A small robot figure in a vending kiosk has two lit eyes in a dark face. This piece is that face.

Positions are from the middle of the head's front.

- The head has a recess of 94.6 x 66.6 mm with corners of 21.3 mm radius, 3 mm deep. Inside its ledge the head is open over 89 x 61 mm.
- Two blue eyes, each an upper half ring of 6.6 to 10.9 mm radius that runs from 5.7 to 174.3 degrees and is 2 mm thick, are centred 21 mm left and right and 5 mm below the middle. They are glued into this piece.
- A circuit board with LEDs lies 7.4 mm behind it. Only the eyes may show their light.
- It lies on the ledge and is wiped with a damp cloth.
- It must not stand out of the head.
- 200 a year.

The face must hide a lit board and hold two eyes level with itself. I cut it from dark, opaque acrylic of 2 mm, the thickness of the eyes, so both come flush when they are glued in face down on a flat table.

The outline is 94 x 66 mm with 21 mm corners. That is 0.3 mm smaller than the recess all round, enough for a painted head to vary a little. The ledge behind still supports 2.5 mm of the edge for the glue. In a recess 3 mm deep, the face lies 1 mm below the head's rim, so a cloth doesn't catch its edge.

The eye openings are half rings of 6.5 to 11 mm radius, from 5 to 175 degrees. They leave 0.1 mm round each eye, so little light leaks past and the glue can fill the gap.

Everything is a flat outline, so a laser cuts it in one pass and leaves clean edges.

The model, in CadQuery:

```python
"""Visor. The origin lies 25 mm behind the middle of the head's front; y runs into the head and z up."""

import math
import cadquery as cq


def spread(first, last, count):
    return [first + (last - first) * k / (count - 1) for k in range(count)]


def both(half, middle=0):
    return middle - half, middle + half


def polar(radius, angle):
    return radius * math.cos(math.radians(angle)), radius * math.sin(math.radians(angle))


HEAD_W, HEAD_H, HEAD_R, HEAD_Y, EYE_X, EYE_Z = 104, 76, 26, (-25, 57), 21, -5


def sector(plane, inner, outer, start, end):
    (a, b, c), (d, e, f) = ([polar(r, angle) for angle in spread(start, end, 3)] for r in (inner, outer))
    return plane.moveTo(*a).threePointArc(b, c).lineTo(*f).threePointArc(e, d).close()


def face_plate(inset, span):
    return (
        cq.Workplane("XZ", origin=(0, max(span), 0))
        .rect(HEAD_W - 2 * inset, HEAD_H - 2 * inset)
        .extrude(max(span) - min(span))
        .edges("|Y")
        .fillet(HEAD_R - inset)
    )


back, front = HEAD_Y[0] + 3, HEAD_Y[0] + 1
part = face_plate(5, (front, back))
for x in both(EYE_X):
    eye = cq.Workplane("XZ", origin=(x, back, EYE_Z))
    part = part.cut(sector(eye, 6.5, 11, 5, 175).extrude(back - front))

result = part
```
